This piece joins a jointed gripper finger to its steel jaw. From the centre of the jaw's face, which is 28 x 38.5 mm with y along the travel and inward positive, there are M4 threads at y ±10 and a 4 mm dowel standing out 5 mm. The finger's pivot lies across the travel at y -26.75, 10 mm from the face. Its tongue is 15.2 mm wide and has 24 radial vees per side, 1.4 deep, between radii 4.5 and 7.9; its shoulder is 8.25 from the pivot. The tongue can also go in a quarter turn round the finger's length, on a second bore and set of vees; its corners then swing 10.75 from the pivot, and the fork must clear them. The finger must set from 90 degrees outward to 15 inward in 15 degree steps, locked by an M4 x 25 screw with a 9 mm spacer 4 long and an 8 x 3 mm square nut, all flush. The pad, 66 mm beyond the pivot, may take 80 N. Screws are tightened to 690 N; those to the jaw have 9 mm washers. Coolant mist; 300 a year.

Face teeth, a captive nut and a hollowed fork in one piece would need a mould with side cores. For 300 a year I sinter it in PA12, without supports.

The fork's slot is 16.8 wide: 0.1 mm at the toothed cheek and 1.5 at the other, so a loosened tongue slides clear of its 1.4 mm teeth. Under 80 N the teeth push apart with 80 x 66/6.1 x 0.35 = 303 N (0.35 for their slope less friction), under half of the screw's 690 N. The slot is open outward for the 90 degree setting, and the underside slopes at 15 degrees so that the finger's shoulder clears it when set inward.

Washers of 9 mm keep the polyamide at 690/47.7 = 14.5 MPa. The jaw screws hold 690 x (9.25 + 29.25) mm = 26.6 N m about the jaw's outer edge, against 80 x 76 mm = 6.1 N m. Small barbs keep the nut in while its screw is out, and ticks on the cheeks show the angle.

The model, in build123d:

```python
"""Right finger base."""

import math
from functools import cache
from build123d import *

CLEAR = {2: 2.4, 3: 3.4, 4: 4.5, 5: 5.5, 6: 6.6}
RAIL_L = 155
JAW_L = 38.5
JAW_Y = (JAW_L - RAIL_L) / 2  # open
FINGER_SCREWS = [(0, -10), (0, 10)]
FINGER_W, FINGER_T, FINGER_EDGE, FINGER_Y = 30.5, 15.5, 1.1, -85
TONGUE_HALF, SHOULDER, PIVOT_HOLE, HEAD_HOLE = 7.6, 8.25, 4.4, 9.4
DISH_R = 11  # hollows a fork's floor for the corners of a tongue that is set a quarter turn round
NUT_POCKET = 8.4
NUT_FLOOR = 10.4
NUT_T = 3
NUT_BARB, NUT_BARB_W, NUT_BARB_RAMP = 0.55, 3, 1.7  # keeps the nut in while its screw is out
INDEX_STEP, INDEX_DEPTH, INDEX_CREST, INDEX_GAP, INDEX_LIFT = 15, 1.4, 0.05, 0.1, 1.5
CHEEK_INDEX_R = (4.7, 7.5)
TICK_W = 0.6
FORK_W, FORK_X = 2 * TONGUE_HALF + INDEX_GAP + INDEX_LIFT, (INDEX_GAP - INDEX_LIFT) / 2
PIVOT_Y, PIVOT_Z = FINGER_Y - JAW_Y, -10
FOOT_NOSE, FOOT_H, FOOT_SLOPE, FOOT_SEAT = 19, 14.5, 15, 8.5
WASHER_D = 9
WASHER_PLAY = 0.4
PANEL_DEPTH = 0.5
UP = (Align.CENTER, Align.CENTER, Align.MIN)
FLIP, HALF_TURN = Rot(0, 180, 0), Rot(0, 0, 180)


def turned(*points):
    """A solid of revolution about z through (radius, z) points."""
    with BuildPart() as part:
        with BuildSketch(Plane.XZ):
            with BuildLine():
                Polyline(*points, close=True)
            make_face()
        revolve(axis=Axis.Z)
    return part.part


def stepped(*steps, lead=0):
    """A hole of (diameter, depth) steps, widest first."""
    r = steps[0][0] / 2
    points, top = [(0, 0), (r + lead, 0)], lead
    for d, depth in steps:
        points += [(d / 2, -top)] if top else []
        points += [(d / 2, -depth)]
        top = depth
    return turned(*points, (0, -top))


def sink(hole, places, face=Location(), turn=Location()):
    """Takes the hole out of the open part at each place on a face."""
    with Locations(*[face * Pos(*place) * turn for place in places]):
        add(hole, mode=Mode.SUBTRACT)


@cache
def rosette(inner, outer):
    """A ring of radial vees under z = 0."""
    with BuildPart() as tooth:
        for r in (inner, outer):
            half, top = r * math.tan(math.radians(INDEX_STEP / 2)), 2 * INDEX_GAP
            with BuildSketch(Plane.YZ.offset(r)):
                Polygon((0, -INDEX_DEPTH), (half, -INDEX_CREST), (half, top), (-half, top), (-half, -INDEX_CREST), align=None)
        loft(ruled=True)
    with BuildPart() as ring:
        with PolarLocations(0, 360 // INDEX_STEP):
            add(tooth.part)
    return ring.part


CHEEKS = [Rot(0, 90, 0), Rot(0, -90, 0) * HALF_TURN]  # z outward, x down the finger


@cache
def nut_barb():
    with BuildPart() as barb:
        with BuildSketch(Plane.XZ):
            Polygon((-NUT_BARB, 0), (0.2, 0), (0.2, NUT_BARB_RAMP), (0, NUT_BARB_RAMP), align=None)
        extrude(amount=NUT_BARB_W / 2, both=True)
    return barb.part


@cache
def dish():
    """What the corners of a quarter-turned tongue sweep above z = 0, seated or lifted."""
    with BuildPart() as part:
        with BuildSketch(Plane.XY.offset(-SHOULDER)):
            with Locations((-INDEX_LIFT / 2, 0)):
                SlotCenterToCenter(INDEX_LIFT, 2 * DISH_R)
            split(bisect_by=Plane.XZ)
        revolve(axis=Axis((0, 0, -SHOULDER), (1, 0, 0)))
        split(bisect_by=Plane.XY.offset(-0.2))
    return part.part


def cut_fork(pivot):
    """Bores a fork: face teeth and the nut's pocket in the +x cheek, room for the screw's head in the other, ticks on both."""
    with Locations(pivot):
        Cylinder(PIVOT_HOLE / 2, FINGER_W, rotation=(0, 90, 0), mode=Mode.SUBTRACT)
    with Locations(pivot * CHEEKS[1]):
        Cylinder(HEAD_HOLE / 2, FINGER_W, align=UP, mode=Mode.SUBTRACT)
    with Locations(pivot * CHEEKS[0] * Pos(0, 0, NUT_FLOOR)):
        Box(NUT_POCKET, NUT_POCKET, FINGER_W, align=UP, mode=Mode.SUBTRACT)
    with Locations(*[pivot * CHEEKS[0] * Rot(0, 0, a) * Pos(NUT_POCKET / 2, 0, NUT_FLOOR + NUT_T + 0.1) for a in (90, 270)]):
        add(nut_barb())
    with Locations(pivot * CHEEKS[0] * Pos(0, 0, TONGUE_HALF)):
        add(rosette(*CHEEK_INDEX_R))
    with Locations(*[pivot * cheek * Rot(0, 0, a) * Pos(FINGER_T / 2 - 0.3, 0, FINGER_W / 2 - 0.2) * Rot(0, 28, 0) for cheek in CHEEKS for a in range(-105, 106, INDEX_STEP)]):
        Box(4.4, TICK_W, 1.6, mode=Mode.SUBTRACT)


@cache
def make_right_finger_base():
    """z = 0 lies on the jaw; the fork overhangs the jaw's outer end."""
    outer, low = PIVOT_Y - FINGER_T / 2, PIVOT_Z - FINGER_T / 2
    heel = PIVOT_Z - FINGER_T / 2 * math.tan(math.radians(45 + FOOT_SLOPE / 2))
    knee = outer + (-FOOT_H - heel) / math.tan(math.radians(FOOT_SLOPE))
    with BuildPart() as base:
        with BuildSketch(Plane.YZ) as side:
            Polygon((outer, heel), (knee, -FOOT_H), (FOOT_NOSE + 2, -FOOT_H), (FOOT_NOSE + 2, 0), (outer, 0), align=None)
            corner = lambda *point: side.vertices().sort_by_distance((*point, 0))[0]
            fillet(corner(outer, heel), FINGER_T / 2)
            fillet(corner(knee, -FOOT_H), FINGER_T)
            fillet(corner(outer, 0), 2)
        extrude(amount=FINGER_W / 2, both=True)
        chamfer([e for face in base.faces().filter_by(Axis.X) for e in face.edges() if e.center().Y < FOOT_NOSE], FINGER_EDGE)
        # The round nose
        r = FINGER_W / 2 + 0.3
        with BuildPart(mode=Mode.INTERSECT):
            with Locations((0, FOOT_NOSE - r, 0)):
                add(turned((0, 0.5), (r - 1.8, 0.5), (r, -1.3), (r, 1.3 - FOOT_H), (r - 1.8, -FOOT_H - 0.5), (0, -FOOT_H - 0.5)))
                Box(2 * FINGER_W, JAW_L + FINGER_T, 4 * FOOT_H, align=(Align.CENTER, Align.MAX, Align.CENTER))
        with BuildSketch(Plane.YZ.offset(FORK_X)):
            root = PIVOT_Y + SHOULDER
            Polygon((outer - 1, 1), (outer - 1, low - 1), (root + 3, low - 1), (root, PIVOT_Z), (root, 1), align=None)
        extrude(amount=FORK_W / 2, both=True, mode=Mode.SUBTRACT)
        with BuildSketch(Plane.YZ.offset(FINGER_W / 2), Plane.YZ.offset(-FINGER_W / 2)):
            with Locations((-7.5, -4.8)):
                RectangleRounded(23, 5, 2)
        extrude(amount=PANEL_DEPTH, both=True, mode=Mode.SUBTRACT)
        sink(stepped((WASHER_D + WASHER_PLAY, -low - FOOT_SEAT), (CLEAR[4], -low)), FINGER_SCREWS, Pos(0, 0, low), FLIP)
        sink(stepped((4.2, 6), lead=0.5), [(0, 0)])
        sink(dish(), [(0, PIVOT_Y + SHOULDER, PIVOT_Z)], turn=Rot(-90, 0, 0))
        cut_fork(Pos(0, PIVOT_Y, PIVOT_Z))
    return base.part


result = make_right_finger_base()
```
